Design the front body panel of a robotic lawn mower, which covers the nose above the bumper. Positions run from the drive axle: x forward, y left, z up from the ground. Five posts carry it, with 3.9 mm thread-forming screws coming up through them and standing 10 mm out of their tops: x 377, y ±160.5, z 192; x 436, y ±108, z 172; and x 257, y 172, z 216. The bumper's top is at z 108.5 and slides back 7 mm beneath the panel. On the left the panel meets the top shell at x 208; on the right it ends at a 236 mm round turret at x 271, y −94. Inside its upper edge lies a top cover, 298 mm wide and ending at x 385 round its top, but 306 mm wide and ending at x 390.5 at its foot, z 214.5. A charging port behind the nose needs an opening 144 mm wide at z 127, reaching up to z 143. Expect sun and rain, but no structural load. Yearly need: 50,000.

Nothing structural rests on this panel, so its shape follows its neighbours and the mould. It is injection moulded in ASA, which keeps its colour in sunlight, with a 3 mm skin.

Such a wide skin with a large opening would be floppy at its edges. Along the top opening and the turret's bay the edge therefore turns inward, to 11 mm under the surface. That stiffens it and hides the inside.

Five bosses hang from the skin down to the posts, so every screw goes in from below and none shows. The lower edge is at z 109, which leaves 0.5 mm for the bumper to slide under. A 0.4 mm gap separates the panel from the top shell.

The charging opening is 144.6 mm wide at z 127 and open at the bottom. Its sides lean by 3.2°, so that the two mould halves can shut against each other there without a slide.

The part in CadQuery (millimetres):

```python
"""Nose cover."""

import math
from itertools import accumulate
import cadquery as cq


def pairs(*points):
    """Each point on the left side and on the right."""
    return [(x, side * y, *rest) for x, y, *rest in points for side in (1, -1)]


def whole(half):
    """A closed plan from its left half, which is listed from the tail to the nose."""
    return [*half, *[(x, -y) for x, y in reversed(half) if y]]


TURRET = (271, -94)
WALL = 3
SHUT_LEAN = 3.2  # of the edges and slots along which a mould's halves shut
THIN_COVE = 1.2
BOSS = 8
PILOT = 3.2
UP = cq.Vector(0, 0, 1)
FOOT = [(-122, 0), (-120, 60), (-110, 108), (-82, 143), (-36, 168), (26, 188), (93, 204), (160, 212), (230, 213), (296, 211), (347, 206), (392, 196), (427, 174), (451, 145), (465, 112), (472, 60), (474, 0)]
KNEE = [(-105, 0), (-103, 56), (-95, 100), (-72, 132), (-30, 155), (29, 174), (94, 191), (160, 201), (230, 204), (295, 203), (346, 199), (390, 189), (424, 170), (447, 143), (461, 111), (468, 59), (470, 0)]
CREASE = [(-100, 0), (-98, 55), (-90, 98), (-68, 128), (-28, 151), (30, 171), (95, 188), (160, 198), (230, 201), (295, 200), (345, 196), (388, 185), (420, 165), (442, 139), (454, 108), (459, 58), (461, 0)]
MOUTH = [(-71, 0), (-69, 42), (-63, 72), (-49, 94), (-20, 111), (35, 131), (98, 146), (160, 154), (228, 157), (285, 155), (322, 151), (348, 142), (367, 128), (380, 109), (388, 84), (392, 45), (393, 0)]
FOOT_LEVEL, KNEE_LEVEL, CREASE_LEVEL, MOUTH_LEVEL = (60, 0), (234, 0.18), (259, 0.18), (281.5, 0.14)
SKIRT_Z, NOSE_Z, SEAM_X, LIP = 68, 109, 208, 11
BAY_R = 120.5
NOSE_END = [(333, 30), (334, 90), (335, 150), (337, 182), (345, 203), (364, 228)]
ROLL = [(-120, 0), (-193, 0), (-206, 4), (-217, 19)]  # y at the foot, and how far the outline has drawn back there
SLOT_W, SLOT_TOP = 144, 143
NOSE_POSTS = [*pairs((377, 160.5, 192), (436, 108, 172)), (257, 172, 216)]
PORT_Z = 127


def leaning(height):
    """How far an edge along which a mould shuts moves sideways over that height."""
    return height * math.tan(math.radians(SHUT_LEAN))


def mix(a, b, share):
    return [mix(p, q, share) for p, q in zip(a, b)] if isinstance(a, (list, tuple)) else a + (b - a) * share


def peg(at, root, tip, d, draft=0.5):
    """An upright boss or core pin: d across at its tip, wider at its root."""
    length = abs(tip - root)
    flare = length * math.tan(math.radians(draft))
    return cq.Solid.makeCone(d / 2 + flare, d / 2, length, cq.Vector(*at, root), cq.Vector(0, 0, tip - root))


def pilot(at, mouth, end, d=PILOT):
    """The cored hole of a thread-forming screw: d across at its mouth."""
    return peg(at, mouth, end, d - 2 * abs(end - mouth) * math.tan(math.radians(0.5)))


def ring(half, level, inset, like):
    """A smooth closed plan on a level, in four quarters; like spaces its points, so that the rings of one loft match."""
    points, guide = [cq.Vector(*p) for p in whole(half)], [cq.Vector(*p) for p in whole(like)]
    run = [0, *accumulate((b - a).Length / 1000 for a, b in zip(guide, guide[1:] + guide[:1]))]
    ways = [(p - a).normalized() + (b - p).normalized() for a, p, b in zip(points[-1:] + points, points, points[1:] + points[:1])]
    points = [p + way.cross(UP).normalized() * inset for p, way in zip(points, ways)]
    points = [cq.Vector(p.x, p.y, level[0] - level[1] * p.x) for p in points]
    loop = cq.Edge.makeSpline(points, periodic=True, parameters=run)._geomAdaptor()
    nose, flank = len(half) - 1, len(half) // 2
    stations = [0, flank, nose, 2 * nose - flank, 2 * nose]
    tangents = [cq.Vector(loop.DN(run[k], 1)) for k in stations]
    tangents = {k: (own + cq.Vector(-twin.x, twin.y, -twin.z)) * 0.5 for k, own, twin in zip(stations, tangents, tangents[::-1])}  # the same left and right
    return cq.Wire.assembleEdges([
        cq.Edge.makeSpline((points + points[:1])[a:b + 1], [tangents[a], tangents[b]], parameters=run[a:b + 1], scale=False)
        for a, b in zip(stations, stations[1:])
    ])


def banded(*bands):
    """A solid from bands of skin, each lofted through two or three rings; a band starts on the last ring of the one before."""
    inner = [cq.Face.makeFromWires(rings[0]).Center() for rings in bands[1:]]
    skin = [
        face
        for rings in bands
        for face in cq.Solid.makeLoft(rings).Faces()
        if all((face.Center() - c).Length > 0.1 for c in inner)
    ]
    return cq.Solid.makeSolid(cq.Shell.makeShell(skin)).fix()


def shell_loft(depth=0):
    """The grey body, top shell and nose cover in one, before anything is cut from it, depth under its skin."""
    flank = [(FOOT, FOOT_LEVEL, 1, 0.5), (KNEE, KNEE_LEVEL, 1, 0.1)]
    shoulder = [(mix(KNEE, CREASE, 0.35), mix(KNEE_LEVEL, CREASE_LEVEL, 0.55), 0.97, 0.25), (CREASE, CREASE_LEVEL, 0.85, 0.55)]
    slope = [(mix(CREASE, MOUTH, f), mix(CREASE_LEVEL, MOUTH_LEVEL, rise), inward, down)
             for f, rise, inward, down in ((0.05, 0.085, 0.72, 0.7), (0.13, 0.18, 0.62, 0.78), (0.62, 0.7, 0.52, 0.86), (1.1, 1.06, 0.35, 0.94))]
    rings = [ring(plan, (z - down * depth, fall), inward * depth, CREASE) for plan, (z, fall), inward, down in flank + shoulder + slope]
    return banded(rings[:2], rings[1:4], rings[3:6], rings[5:])


def rolled_end(depth):
    """What is cut away behind the nose; toward the flank the edge rolls over."""
    points, rings = [cq.Vector(*p) for p in NOSE_END], []
    run = [0, *accumulate((b - a).Length / 300 for a, b in zip(points, points[1:]))]
    backs = [(b - a).cross(UP).normalized() for a, b in zip(points[:1] + points, points[1:] + points[-1:])]
    far = TURRET[0] - 10
    for y, back in ROLL:
        flat = [p + way * (back * 0.6 * (1 - depth / 16) + depth) for p, way in zip(points, backs)]
        flat += [cq.Vector(far, flat[-1].y + 5), cq.Vector(far, flat[0].y - 5)]
        *curve, top, foot = [cq.Vector(p.x, y + 0.6 * depth + 0.09 * (p.y - SKIRT_Z), p.y) for p in flat]
        rings.append(cq.Wire.assembleEdges([
            cq.Edge.makeSpline(curve, parameters=run),
            cq.Edge.makeLine(curve[-1], top),
            cq.Edge.makeLine(top, foot),
            cq.Edge.makeLine(foot, curve[0]),
        ]))
    return banded(rings[:2], rings[1:])


def shell_mouth(depth=0):
    return cq.Solid.makeLoft([ring(MOUTH, (MOUTH_LEVEL[0] + rise, MOUTH_LEVEL[1]), -depth - rise / 20, CREASE) for rise in (-20, 10)], True)


def less_bay(body, depth):
    return body.cut(rolled_end(depth)).cut(peg(TURRET, 300, 30, 2 * (BAY_R + depth - 1.5), 0.6))


def shell_body():
    """The grey body less turret bay and mouth."""
    return less_bay(cq.Workplane(obj=shell_loft()), 0).cut(shell_mouth())


def shell_room():
    """The grey body's hollow, rounded where the mouth's lip hangs from the skin."""
    mouth = shell_mouth(WALL)

    def at_root(edge):
        p = edge.positionAt(0.5)
        high = p.z > MOUTH_LEVEL[0] - 9 - MOUTH_LEVEL[1] * p.x
        return high and cq.Vertex.makeVertex(p.x, p.y, p.z).distance(mouth) < 0.1

    room = cq.Workplane(obj=shell_loft(WALL)).cut(mouth).edges().filter(at_root).fillet(THIN_COVE)
    return less_bay(room, WALL)


def slot_notch():
    """The charging slot; it widens downward."""
    z0, z1 = 90, SLOT_TOP
    foot, top = (SLOT_W / 2 + 0.3 + leaning(PORT_Z - z) for z in (z0, z1))
    return (
        cq.Workplane("YZ", origin=(450, 0, 0))
        .polyline([(-foot, z0), (-top, z1), (top, z1), (foot, z0)])
        .close()
        .extrude(110)
        .edges("|X")
        .edges(">Z")
        .fillet(8)
    )


def hollow_shell():
    """The skin with a lip along its edges."""
    return shell_body().cut(shell_room()).cut(shell_loft(LIP))


def add_shell_bosses(body, posts, skin):
    """Adds bosses that hang from the skin down to the posts that carry it."""
    for x, y, z in posts:
        line = cq.Edge.makeLine(cq.Vector(x, y, z), cq.Vector(x, y, 300))
        reach = max(v.Z for v in line.intersect(skin).Vertices()) - z
        boss = cq.Workplane(obj=peg((x, y), z + 40, z, BOSS)).intersect(cq.Workplane(obj=skin))
        body = body.union(boss).cut(pilot((x, y), z, z + reach - 2))
    return body


nose_region = (
    cq.Workplane("XY", origin=(0, 0, NOSE_Z))
    .polyline([(SEAM_X + 0.4, 0), (SEAM_X + 0.4, 300), (600, 300), (600, -300), (TURRET[0], -300), (TURRET[0], 0)])
    .close()
    .extrude(300 - NOSE_Z)
)

part = hollow_shell().intersect(nose_region).cut(slot_notch())
result = add_shell_bosses(part, NOSE_POSTS, shell_loft(WALL / 2))
```
